The truck's bumper has a corner wing at each side: an 8 mm sheet that sweeps back from the middle and bends round the corner. You design the plate that closes a wing on top and carries it; 80 a year, same shape for both sides.

Datum: truck centre line and bumper nose, y from the nose toward the forks, right-hand wing. The sheet's inner face runs from (223, 8) to (682, 56), turns with a 100 mm inside radius and goes on along x 682 to y 560.
The chassis offers two seats, 10 mm below the sheet's upper edge:
- a cross wall, y 70 to 130, with M12 threads at (300, 100) and (430, 100);
- a side plate, x 545 to 575, with an M12 thread at (560, 330). From y 475 on it rises past your part.

Against the side plate's inner face stands ballast, x 445 to 545, from y 145 on. It too rises past your part.

If the truck drives against an obstacle, it pushes with 6.2 kN, 137 mm below your plate.

The seats lie 10 mm below the sheet's edge, so a 10 mm plate ends flush with it. I laser-cut it from S235 and weld it inside the wing, whose sheet it then keeps in shape.

The outer edge follows the sheet, with a corner radius of 100.3 mm, slightly over the sheet's 100, so that the flats touch first. The inner edge covers both seats and leaves the space between them open; at x 546 it passes the ballast with 1 mm of air. Beyond y 473 the plate steps out to x 577 and passes the rising side plate with 2 mm of air.

The push acts 137 mm lower, which bends the plate at the cross wall with 6.2 × 0.137 = 0.85 kN·m. Over about 400 mm of width that is 850,000 / (400 × 10² / 6) = 128 MPa. Three M12 screws in 13.5 mm holes hold the wing.

Plain holes and flat faces let the same plate, turned over, serve the other wing.

CAD program (CadQuery, mm):

```python
"""Wing deck."""

import math
import cadquery as cq

CLEAR = {3: 3.4, 4: 4.5, 5: 5.5, 6: 6.6, 8: 9, 10: 11, 12: 13.5, 16: 17.5, 20: 21.5}
SIDE_X = 545
SIDE_T = 30
SIDE_OUT = SIDE_X + SIDE_T
REAR_WALL_Y = (70, 130)
BUMPER_SEAT = 360
TOWER_Y = 475
BUMPER_HALF, BUMPER_TOP, BUMPER_T, BUMPER_SEAM, BUMPER_GAP = 690, 370, 8, 221, 4
BUMPER_SWEEP, BUMPER_CORNER, BUMPER_END = 6, 100, 560
WING_SCREWS = ((300, 100), (430, 100), (SIDE_X + SIDE_T / 2, 330))


def cos(degrees):
    return math.cos(math.radians(degrees))


def tan(degrees):
    return math.tan(math.radians(degrees))


def outline(points, height):
    """A polygon plate; a corner with a third number is rounded by it."""
    body = cq.Workplane("XY").polyline([p[:2] for p in points]).close().extrude(height)
    for x, y, radius in (p for p in points if len(p) > 2):
        corner = cq.selectors.NearestToPointSelector((x, y, height / 2))
        body = body.edges("|Z").edges(corner).fillet(radius)
    return body


WING_START = BUMPER_SEAM + BUMPER_GAP / 2

inner, front = BUMPER_HALF - BUMPER_T, BUMPER_T / cos(BUMPER_SWEEP)
plate = outline(
    [
        (WING_START, front),
        (inner, front + (inner - WING_START) * tan(BUMPER_SWEEP), BUMPER_CORNER + 0.3),
        (inner, BUMPER_END),
        (SIDE_OUT + 2, BUMPER_END),
        (SIDE_OUT + 2, TOWER_Y - 2),
        (SIDE_X + 1, TOWER_Y - 2),
        (SIDE_X + 1, REAR_WALL_Y[1], 10),
        (WING_START, REAR_WALL_Y[1]),
    ],
    BUMPER_TOP - BUMPER_SEAT,
)

result = (
    plate.faces(">Z")
    .workplane(origin=(0, 0, 0))
    .pushPoints(WING_SCREWS)
    .hole(CLEAR[12])
)
```
